Two M5 × 0.5 inductive sensors in a router spindle watch a 2 mm wide rim on the drawbar, one for "clamped" and one for "open", and each needs a holder that can be set 2 mm either way along the spindle and then locked. The holder lies on a flat of the sensor carrier, 14 mm wide at least, and is held by an M3 screw with a 5.5 mm head, whose thread lies 11 mm ahead of the sensor's middle position; a nut 8 mm across flats locks the sensor on top. At its middle position the front sensor has a fixed flange 19.6 mm ahead of it, and the rear one a piston that comes within 9 mm behind it; the only load is vibration, and 800 holders are needed a year.

Adjustment in one direction needs only a plate with a thread and a slot. I saw it from 10 × 5 mm aluminium flat bar, so only the slot and the thread are left to machine.

The M5 × 0.5 thread runs through the full 5 mm, which gives the sensor ten turns of hold. Turning the sensor sets its distance from the rim, 0.5 mm a turn, and the nut locks it.

The slot is 3.4 mm wide and lets the M3 screw sit 9 to 13 mm from the sensor, which is the 2 mm either way. At 9 mm the screw head still clears the corners of the sensor nut by 1.6 mm.

The length of 21.5 mm is shared unevenly. Behind the sensor's axis there are 4.5 mm, so at full setting the end stays 2.5 mm from the piston. Ahead there are 17 mm, which close the slot with 2.3 mm of metal and stop 0.6 mm short of the flange. A front end 0.5 mm longer would stop only 0.1 mm short. That is too little for a sawn end, which can be 0.2 mm out: the front holder could strike the flange before its full 2 mm.

The part in build123d (millimetres):

```python
"""Sensor slider. Set so that its sensor drops out when the drawbar is 0.5 short of its clamped or its open position."""

from build123d import *

M5_FINE_D = 5  # major diameter of the M5 x 0.5 thread
CLEAR = {3: 3.4, 4: 4.5, 5: 5.5, 6: 6.6, 8: 9}
CENTRE = [(0, 0)]
SETTING = 2
SLIDER_LENGTH, SLIDER_WIDTH, SLIDER, SLIDER_PITCH = 21.5, 10, 5, 11
SLIDER_BACK = 4.5  # behind the sensor's axis; the rest lies ahead and clears the flange
SLIDER_SLOT = [(SLIDER_PITCH - SETTING, 0), (SLIDER_PITCH + SETTING, 0)]
CUT = Mode.SUBTRACT


def boss(d, z0, z1, at=CENTRE, mode=Mode.ADD):
    with Locations(*[(x, y, (z0 + z1) / 2) for x, y in at]):
        Cylinder(d / 2, abs(z1 - z0), mode=mode)


def bore(d, z0, z1, at=CENTRE):
    boss(d, z0, z1, at, CUT)


def slots(lines, width):
    with BuildSketch() as outline:
        for a, b in lines:
            SlotCenterPoint((Vector(a) + Vector(b)) / 2, b, width)
    return outline.sketch


with BuildPart() as slider:
    with Locations((SLIDER_LENGTH / 2 - SLIDER_BACK, 0, SLIDER / 2)):
        Box(SLIDER_LENGTH, SLIDER_WIDTH, SLIDER)
    bore(M5_FINE_D, 0, SLIDER)
    extrude(slots([SLIDER_SLOT], CLEAR[3]), SLIDER, mode=CUT)

result = slider.part
```
